It holds the shoulder servo of a desktop robot arm in the forked lower end of the upper arm. Datum: the servo's shaft, with "up" along the arm.

1. Servo body: 40 × 20 mm with 1.2 mm corners, from 11 mm below the shaft to 29 mm above. Samples are 19.7 to 20.3 mm wide and up to 40.8 mm long.
2. The servo goes in from the horn side until its ears lie on the arm's face. Its ears can't be screwed down. Its lead leaves the lower end, 18.7 to 23.3 mm behind that face.
3. The fork is cut in two 6 mm plates, 16 mm over both. It is 29.2 mm wide, closed at 33.5 mm above the shaft, with 2.1 mm inside corners, and open below; the plates end 1.5 mm below the shaft.
4. Stall torque: 1.1 N m, without play.
5. Below the shaft, stay within 30 mm of it.
6. The servo must be replaceable. One piece, indoors.

Servo bodies vary by 0.6 mm in width, so a plain pocket would rattle or jam. The cradle is a slit collar that closes on the body.

It is routed from 18 mm birch plywood, the thickest stock board that clears the lead. The servo's upper corners bed in round corners of 2.1 mm. Lower down, two pads 20 mm apart grip its sides; above them the room is 20.4 mm. Two M2.5 rods through cross-drilled holes under the servo draw the legs together over a 4.5 mm slit.

Nuts at 0.04 N m give about 160 N. A leg, 4.5 mm thick, then bends with 160 × 5.7 / 60.8 = 15 MPa, about two thirds of what breaks MDF, hence plywood. Stall torque over the 36 mm between corners and pads is 31 N, so the grip holds.

Clamp it on the servo first, then glue it into the fork. The pads lie below the plates' ends, so they can still be loosened. But then only the last 14 mm of each leg can bend, and 160 N moves a pad by no more than about 0.1 mm. On a new servo 0.2 mm narrower than the first, closing the gap would take the whole 160 N and leave no grip. So any narrower servo needs strips of paper or card on the pads that fill the gap before the nuts are tightened; for a wider one, file the pads and legs until it slides in.

The longest case sets the height of the ledge under the servo. The straight sides of a 40.8 mm case reach 10.6 mm below the shaft. With the ledge at 12 mm, the round corners below the pads would begin at 9.9 mm, and such a case would push each leg out by 0.3 mm before the pads touch. So the ledge lies 13 mm below the shaft, and the corners begin at 10.9 mm, clear of the straight sides. The rods lie at 15.5 mm, and the feet end at 19 mm.

The model, in build123d:

```python
"""Servo cradle. A slit collar of birch plywood. The servo's upper corners bed in its round corners, and two rods draw the pads of its legs onto the servo's lower end.

The free legs spring to cases 19.7 to 20.3 wide, so it is clamped first and then glued into the arm. Nuts at 0.04 N m give 160 N, and 15 MPa in a leg."""

import math
from build123d import *

LEAD_IN = 0.4
CLEAR_M25 = 2.7
SERVO_L = 40
SERVO_W = 20
SERVO_R = 1.2
SERVO_MID = 9  # from the shaft to the middle of the body
CRADLE_W, CRADLE_T, CRADLE_SPAN, CRADLE_R = 29, 18, (-19, 33.5), 2.1
CRADLE_ROOM, JAW_PAD, JAW_RAMP = SERVO_W + 0.4, -3, 3  # width between the legs above their pads; where the pads end; length of their ramps
CRADLE_SLACK = 2  # under a servo 40 long; keeps the round corners clear of one of 40.8
CLAMP_AT = -15.5
CLAMP_PITCH = 9
CLAMP_SLIT = 4.5


def both_sides(right):
    return [*right, *((-x, y) for x, y in reversed(right))]


def near(sketch, *points):
    return [sketch.vertices().sort_by_distance((*p, 0))[0] for p in points]


CLAMP_HOLES = [(CRADLE_T + s * CLAMP_PITCH) / 2 for s in (-1, 1)]

foot, top = CRADLE_SPAN
bed = math.sqrt((CRADLE_R - SERVO_R) ** 2 - (CRADLE_R - SERVO_R - (CRADLE_ROOM - SERVO_W) / 2) ** 2)
seat = (CRADLE_ROOM / 2, SERVO_MID + SERVO_L / 2 + CRADLE_R - SERVO_R - bed)
heel = (SERVO_W / 2, SERVO_MID - SERVO_L / 2 - CRADLE_SLACK)
leg = [(CLAMP_SLIT / 2, foot), (CLAMP_SLIT / 2, heel[1]), heel, (SERVO_W / 2, JAW_PAD), (CRADLE_ROOM / 2, JAW_PAD + JAW_RAMP), seat]
with BuildPart() as cradle:
    with BuildSketch() as outline:
        with Locations((0, foot)):
            Rectangle(CRADLE_W, top - foot, align=(Align.CENTER, Align.MIN))
        Polygon(*both_sides(leg), align=None, mode=Mode.SUBTRACT)
        fillet(near(outline, *both_sides([heel, seat, (CRADLE_W / 2, top)])), CRADLE_R)
    extrude(amount=CRADLE_T)
    chamfer(cradle.faces().sort_by(Axis.Z)[-1].edges(), LEAD_IN)
    with Locations(Plane.YZ), Locations(*[(CLAMP_AT, z) for z in CLAMP_HOLES]):
        Hole(CLEAR_M25 / 2)

result = cradle.part
```
